At the rear, a small toy rolls on two free wheels. Each turns on a fixed 2 mm steel pin whose axis lies 7 mm above the floor. The pin is held at both ends in a fork of the toy's shell, with about 5.3 mm between the cheeks. The wheel must turn freely there without wobbling, and slip sideways a little when the toy spins.

Normal load is under 1 N a wheel; a child leaning on the toy can put 12 N on one. Speed is about 0.2 m/s on wood, tile and laminate, with some dust and no lubrication after sale. Two a toy makes 400,000 a year.

A pin 7 mm above the floor makes the wheel 14 mm across. It needs no grip, so it has no tyre: a bare hard rim rolls easily and slides when the toy spins.

PP runs on steel without grease and is cheap to mould. The bore is 2.2 mm, so dust doesn't jam it on the 2 mm pin. I make the wheel 4.6 mm wide, which leaves about 0.7 mm in the fork and gives the bore enough length to keep it from wobbling. At 12 N the pressure on the pin is 12 / (2 × 4.6) = 1.3 MPa, which is low for PP.

A solid disc of this width would sink as it cools. So it is dished from one side to a 1.4 mm web, with a rim of about the same thickness and a hub 4.7 mm across. The rim's edges are bevelled so that they don't catch on joints in the floor.

CAD program (FreeCAD, mm):

```python
"""Idler. Its axis lies along z here, and the origin is its middle, which in the toy is 7 mm above the floor."""

import FreeCAD as App
import Part
from FreeCAD import Vector

IDLER_D = 14
IDLER_W = 4.6
IDLER_BORE_D = 2.2


def turned(points):
    """A profile of (radius, height), revolved about the z axis."""
    outline = Part.makePolygon([Vector(x, 0, z) for x, z in [*points, points[0]]])
    return Part.Face(outline).revolve(Vector(0, 0, 0), Vector(0, 0, 1), 360)


def bore(d, low, high):
    """A shaft's bore, with a lead-in at each end."""
    return turned([(0, low), (d / 2 + 0.15, low), (d / 2, low + 0.25), (d / 2, high - 0.25), (d / 2 + 0.15, high), (0, high)])


r, w = IDLER_D / 2, IDLER_W / 2
rim = [(r - 0.4, -w), (r, 0.4 - w), (r - 0.05, w - 0.4), (r - 0.45, w)]
part = turned([(0, -w), *rim, (r - 1.3, w), (r - 1.4, 1.4 - w), (2.4, 1.4 - w), (2.3, w), (0, w)])
part = part.cut(bore(IDLER_BORE_D, -w, w))

result = part
Part.show(result)
```
